- Job: one of three equal gears on each side of a pipe crawler that keep the axles of that side turning together.
- Datum: outer face of the axle's inner bearing, positive outward.
- Mates: spur gears of module 1, 47 teeth, 20 degrees, lying from 0.5 to 8.5 mm, on 47 mm centres, on one or both sides.
- Axle: 12 mm, with a square-ended key 4 mm wide and 8 mm long, whose top is 7.5 mm from the axis.
- Held between the bearing's inner ring at 0 (15.8 mm across; the standing outer ring begins at 16.4 mm) and a collar at 8.5 mm.
- Case: 25.5 mm radius, floor at 0, cover at 9 mm.
- Load: 4.8 N m at 50 rpm; 6 N m when a wheel jams. Greased and sealed.
- People carry the crawler, so weight counts.
- 1,200 a year.

A jammed wheel puts 6 / 0.0235 = 255 N on one tooth. Over 8 mm of face that is 255 / (8 × 1 × 0.4) = 80 MPa, which is light work for 42CrMo4 as sold, at about 30 HRC. So the teeth are hobbed and left without hardening.

The key sees 6,000 / 6 / (1.5 × 8) = 83 MPa. Its keyway is broached right through and leaves 0.3 mm over the key.

A boss 15.5 mm across and 0.5 mm high touches only the bearing's inner ring, and keeps the teeth off the case floor. It reaches 7.75 mm from the axis and the keyway 7.8 mm, so the keyway cuts right through its rim. On a boss 16 mm across, the broach would leave a sliver, at most 0.2 mm thick, that could break off into the gears or the bearing.

Six 9 mm holes on a 14.5 mm radius take out 24 g. They leave 3.25 mm under the tooth roots. The keyway points between two of them, where the web is widest.

CAD program (FreeCAD, mm):

```python
"""Axle gear."""

import math
import FreeCAD as App
import Part
from FreeCAD import Vector

UP = Vector(0, 0, 1)
DOWN = Vector(0, 0, -1)
GEAR_MODULE, GEAR_TEETH, GEAR_W = 1, 47, 8
AXLE_D = 12
GEAR_HUB, GEAR_HOLE_D, GEAR_HOLE_R = 0.5, 9, 14.5
KEY_W = 4


def polar(length, angle):
    return length * math.cos(math.radians(angle)), length * math.sin(math.radians(angle))


def drilled(shape, points, way, d, depth, lead_in=0):
    """Plain holes that start at points and run along way."""
    for point in points:
        shape = shape.cut(Part.makeCylinder(d / 2, depth, point, way))
        if lead_in:
            shape = shape.cut(Part.makeCone(d / 2 + lead_in, d / 2, lead_in, point, way))
    return shape


def keyway(shape, width, reach, length):
    """A broached DIN 6885 keyway on the +X side of a bore along Z."""
    return shape.cut(Part.makeBox(reach, width, length, Vector(0, -width / 2, 0)))


def flank_angle(r, module, teeth, backlash):
    """Half the angle that an involute tooth of 20 degrees covers at radius r."""
    pitch_r, pressure = module * teeth / 2, math.radians(20)
    roll = math.acos(min(1, pitch_r * math.cos(pressure) / r))
    return math.degrees((math.pi * module / 2 - backlash) / (2 * pitch_r) + math.tan(pressure) - pressure - math.tan(roll) + roll)


def spur_outline(z, module, teeth):
    """The outline of a spur gear with a tooth on +X."""
    pitch_r = module * teeth / 2
    root, tip = pitch_r - 1.25 * module, pitch_r + module

    def spot(r, k, side):
        return Vector(*polar(r, 360 * k / teeth + side * flank_angle(r, module, teeth, 0.06 * module)), z)

    edges = []
    for k in range(teeth):
        edges += [
            Part.Arc(*(spot(r, k, -1) for r in (root, pitch_r, tip))).toShape(),
            Part.LineSegment(spot(tip, k, -1), spot(tip, k, 1)).toShape(),
            Part.Arc(*(spot(r, k, 1) for r in (tip, pitch_r, root))).toShape(),
            Part.LineSegment(spot(root, k, 1), spot(root, k + 1, -1)).toShape(),
        ]
    return Part.Face(Part.Wire(edges))


gear = spur_outline(GEAR_HUB, GEAR_MODULE, GEAR_TEETH).extrude(UP * GEAR_W)
# bears on the inner ring only; the keyway cuts right through its rim
gear = gear.fuse(Part.makeCylinder(7.75, GEAR_HUB)).removeSplitter()
gear = drilled(gear, [Vector(0, 0, GEAR_HUB + GEAR_W)], DOWN, AXLE_D, GEAR_HUB + GEAR_W, 0.5)
gear = keyway(gear, KEY_W, 7.8, GEAR_HUB + GEAR_W)
gear = drilled(gear, [Vector(*polar(GEAR_HOLE_R, a), 0) for a in range(30, 360, 60)], UP, GEAR_HOLE_D, GEAR_HUB + GEAR_W)

result = gear.removeSplitter()
Part.show(result)
```
